- Front or back plate of a two-armed robot's torso frame; the two are alike and stand 112 mm apart. 100 a year.
- Datum: centre line, at the underside of the waist plate; y up.
- Four 12 mm cross plates join the pair. Each has a tenon 30 mm wide and 5.5 mm long, and M5 threads in its edge.
- Waist plate: y 0 to 12, threads at x ±58. Neck plate: y 370 to 382, threads at x ±30.
- Two shoulder plates: inner faces centred at (±72.5, 228.5), facing 45° up and outward, threads 40 mm to each side of centre.
- On the outer face: a controller, M4 at (±46, 123), and a shell bracket, M5 at (±62, 211).
- Cables and a camera lead pass through.
- Loads: up to 205 N m of forward bending at the waist; with the torso bowed level, also 400 N square to the pair of plates.
- Body shells leave 75 mm beside the centre line at the waist.

As a pair the plates resist bending like the flanges of a beam: 205 N m over 118 mm between their middles is 1.74 kN in each. At the weakest place, beside the lower window, two strips of 25 x 6 mm remain, so the stress is 1,740 / 300 = 6 MPa. Bowed level, each plate also takes 200 N square to its face. Over the 180 mm between waist and shoulder plates that bends it with 200 × 90 = 18,000 N mm, at most 18,000 / (50 × 6² / 6) = 60 MPa. Together that is a quarter of the yield of 6061-T6, and six millimetres also hold M5 threads and countersunk heads.

Laser cutting gives the outline, windows and tenon slots in one run. The shoulder slots are closed and 30.3 mm wide, and they set the arms' 45° angle. At neck and waist the slots are open at the edge. The waist notch has 0.7 mm extra height for the scatter of plate thickness. The shoulder slots have it too, and are 13 mm high: at 12.3 mm, a plate of 12.7 mm would miss by 0.4 mm. The added 0.7 mm lies on the lower, inner side, so that the outer edge still sets the angle; each shoulder plate is held against that edge while its screws are tightened.

The outline widens to 248 mm at the shoulders and narrows to 84 mm at the neck. Being symmetrical, it serves front and back.

The model, in CadQuery:

```python
"""Frame plate. y is the height above the floor: the underside of the waist plate, the brief's datum, lies at y = 1109. The outer face is at z = 6."""

import math
import cadquery as cq

SIDES = {"right": -1, "left": 1}  # the robot's own; it faces -y
SLOT_PLAY, PLATE_SCATTER = 0.15, 0.7  # on each side of a tab in a laser-cut slot; room for what rolled plate varies in thickness
FOOT_TO_SHOULDER = 240.5
SHOULDER_X, SHOULDER_Z, SHOULDER_RISE = 251, 1516, 45
SHELL_SCREW_Z = (1318, 1355)
FRAME_T, SEAT_T, NECK_PLATE_Z, TENON = 6, 12, 1479, 30
ANKLE_Z, SHANK_L, THIGH_L = 335, 345, 345
HIP_Z = ANKLE_Z + SHANK_L + THIGH_L
WAIST_H = 84
WAIST_Z = HIP_Z + WAIST_H


def seat_place(sign):
    """The shoulder seat's inner face in the plate's frame, x along the seat and y outwards."""
    rise, reach = math.radians(SHOULDER_RISE), FOOT_TO_SHOULDER + SEAT_T
    origin = (sign * (SHOULDER_X - reach * math.cos(rise)), SHOULDER_Z - reach * math.sin(rise), 0)
    return cq.Location(origin, (0, 0, 1), -sign * (90 - SHOULDER_RISE))


w, top = TENON / 2 + SLOT_PLAY, NECK_PLATE_Z + SEAT_T

# the outline's half at +x: x, y, corner radius
half = [
    (w, WAIST_Z + SEAT_T + PLATE_SCATTER, 0),
    (w, WAIST_Z, 0),
    (70, WAIST_Z, 3),
    (70, 1160, 40),
    (124, 1290, 15),
    (124, 1325, 15),
    (42, 1420, 40),
    (42, top, 3),
    (w, top, 0),
    (w, NECK_PLATE_Z - SLOT_PLAY, 0),
]
outline = half + [(-x, y, r) for x, y, r in reversed(half)]

plate = cq.Workplane("XY").polyline([(x, y) for x, y, _ in outline]).close().extrude(FRAME_T)
for x, y, r in outline:
    if r:
        plate = plate.edges("|Z").edges(cq.selectors.NearestToPointSelector((x, y, FRAME_T / 2))).fillet(r)

# windows: width, low and high edge
for width, low, high in [(68, 1288, 1362), (48, 1400, 1462), (90, 1135, 1175)]:
    window = (
        cq.Workplane("XY")
        .center(0, (low + high) / 2)
        .rect(width, high - low)
        .extrude(FRAME_T)
        .edges("|Z")
        .fillet(10)
    )
    plate = plate.cut(window)

# slots for the tenons of the shoulder seats
slot_low, slot_high = -SLOT_PLAY - PLATE_SCATTER, SEAT_T + SLOT_PLAY  # the scatter goes to the inner side
for sign in SIDES.values():
    slot = (
        cq.Workplane(cq.Plane(seat_place(sign)))
        .center(0, (slot_low + slot_high) / 2)
        .rect(2 * w, slot_high - slot_low)
        .extrude(FRAME_T)
    )
    plate = plate.cut(slot)

# countersunk M5 screws into the edges of the waist plate, neck plate and shoulder seats
screws = [(x, WAIST_Z + SEAT_T / 2) for x in (-58, 58)]
screws += [(x, NECK_PLATE_Z + SEAT_T / 2) for x in (-30, 30)]
screws += [
    (seat_place(sign) * cq.Location((x, SEAT_T / 2, 0))).toTuple()[0][:2]
    for sign in SIDES.values()
    for x in (-40, 40)
]
plate = plate.faces(">Z").workplane(origin=(0, 0, 0)).pushPoints(screws).cskHole(5.5, 11.2, 90)

# M5 threads for the bridges
bridge = [(x, SHELL_SCREW_Z[0] + 2) for x in (-62, 62)]
plate = plate.faces(">Z").workplane(origin=(0, 0, 0)).pushPoints(bridge).hole(5)

# M4 threads for the arm controller
controller = [(x, 1232) for x in (-46, 46)]
plate = plate.faces(">Z").workplane(origin=(0, 0, 0)).pushPoints(controller).hole(4)

result = plate
```
